The tyre belongs to a light car that steers by skidding on smooth indoor floors. Its rim is 26 mm wide, with a 48 mm seat between two flanges 51 mm across and 1.3 mm thick. The axle stands 32.5 mm above the floor, and the edge of the car's deck is 2.2 mm inboard of the rim. A wheel carries up to 6.7 N, is dragged sideways with up to 4 N in a turn and drives with 0.085 N m at most. The tyre has to go on by hand, without glue. We use 20,000 a year.

Natural rubber grips smooth floors and stretches far enough to be fitted by hand. The tyre is 65 mm across and 26 mm wide, flush with the rim, so it keeps the 2.2 mm to the deck.

It is hollow, with walls of 2.8 mm, which saves rubber and lets the tread give a little. The beads measure 46 mm. On the 48 mm seat they are stretched 4%, and that grip carries the drive. To pass the flange they stretch 11%. Stripping the tyre off its moulding core takes more, 59.4 / 46 or 29%, which natural rubber also allows. Recesses at the sides take the flanges.

Three grooves about 1 mm deep run round the tread and leave at least 1.7 mm of rubber beneath. Forty-four cuts across each shoulder, with slanted ones in the middle ribs, give edges that bite both in driving and in turning.

The part in CadQuery (millimetres):

```python
"""Tyre."""

import cadquery as cq

TYRE_D = 65
WHEEL_W = 26
RIM_D = 51  # over the flanges
RIM_SEAT_D = 48
RIM_FLANGE = 1.3
TYRE_WALL = 2.8
TYRE_STRETCH = 2  # its beads are so much smaller than their seat
TREAD_DEPTH = 0.8
TREAD_BLOCKS = 44
TREAD_GROOVES = (-5, 0, 5)


def tyre_section(inset, bead):
    """The tyre's outside, or a skin that lies inset below it, down to the radius of its bead."""
    crown, side = TYRE_D / 2 - inset, WHEEL_W / 2 - inset
    return (
        cq.Sketch()
        .segment((crown - 1.3, side), (bead, side))
        .segment((bead, side), (bead, -side))
        .segment((bead, -side), (crown - 1.3, -side))
        .arc((crown - 1.3, -side), (crown, 0), (crown - 1.3, side))
        .assemble()
        .vertices(">X")
        .fillet(4 - inset)
    )


def tyre_room():
    """The hollow inside."""
    section = tyre_section(TYRE_WALL, RIM_SEAT_D / 2 - TYRE_STRETCH)
    return cq.Workplane("XZ").placeSketch(section).revolve(360, (0, 0, 0), (0, 1, 0))


crown, side, groove = TYRE_D / 2, WHEEL_W / 2, TREAD_GROOVES[-1]
shoulder = (  # a groove across each shoulder
    cq.Workplane("XZ")
    .moveTo(crown - 3.6, side + 0.2)
    .lineTo(crown + 1, side + 0.2)
    .lineTo(crown + 1, groove)
    .lineTo(crown - TREAD_DEPTH - 0.1, groove)
    .lineTo(crown - 1.4, side - 3.6)
    .radiusArc((crown - 3.6, side + 0.2), -6)
    .close()
    .extrude(0.6, both=True)
)
sipe = (  # slanted across the middle ribs
    cq.Workplane("XY")
    .box(2, 1, groove + 0.9, centered=(False, True, True))
    .rotate((0, 0, 0), (1, 0, 0), 35)
    .translate((crown - TREAD_DEPTH, 1.4, groove / 2))
)
sipes = shoulder.translate((0, -1.4, 0)).union(sipe)
sipes = sipes.union(sipes.rotate((0, 0, 0), (1, 0, 0), 180))

grooves = (  # grooves all round
    cq.Workplane("XZ")
    .pushPoints([(crown, z) for z in TREAD_GROOVES])
    .rect(2 * TREAD_DEPTH + 0.6, 1.3)
    .revolve(360, (0, 0, 0), (0, 1, 0))
)
flanges = (  # room for the rim's flanges
    cq.Workplane("XZ")
    .pushPoints([(RIM_SEAT_D / 2, side), (RIM_SEAT_D / 2, -side)])
    .rect(RIM_D - RIM_SEAT_D + 0.2, 2 * RIM_FLANGE + 0.1)
    .revolve(360, (0, 0, 0), (0, 1, 0))
)
tread = (
    cq.Workplane("XY")
    .polarArray(0, 180 / TREAD_BLOCKS, 360, TREAD_BLOCKS)
    .eachpoint(lambda loc: sipes.val().moved(loc))
)
tyre = (
    cq.Workplane("XZ")
    .placeSketch(tyre_section(0, (RIM_SEAT_D - TYRE_STRETCH) / 2))
    .revolve(360, (0, 0, 0), (0, 1, 0))
    .cut(tyre_room())
    .cut(grooves)
    .cut(flanges)
    .cut(tread)
)

result = tyre
```
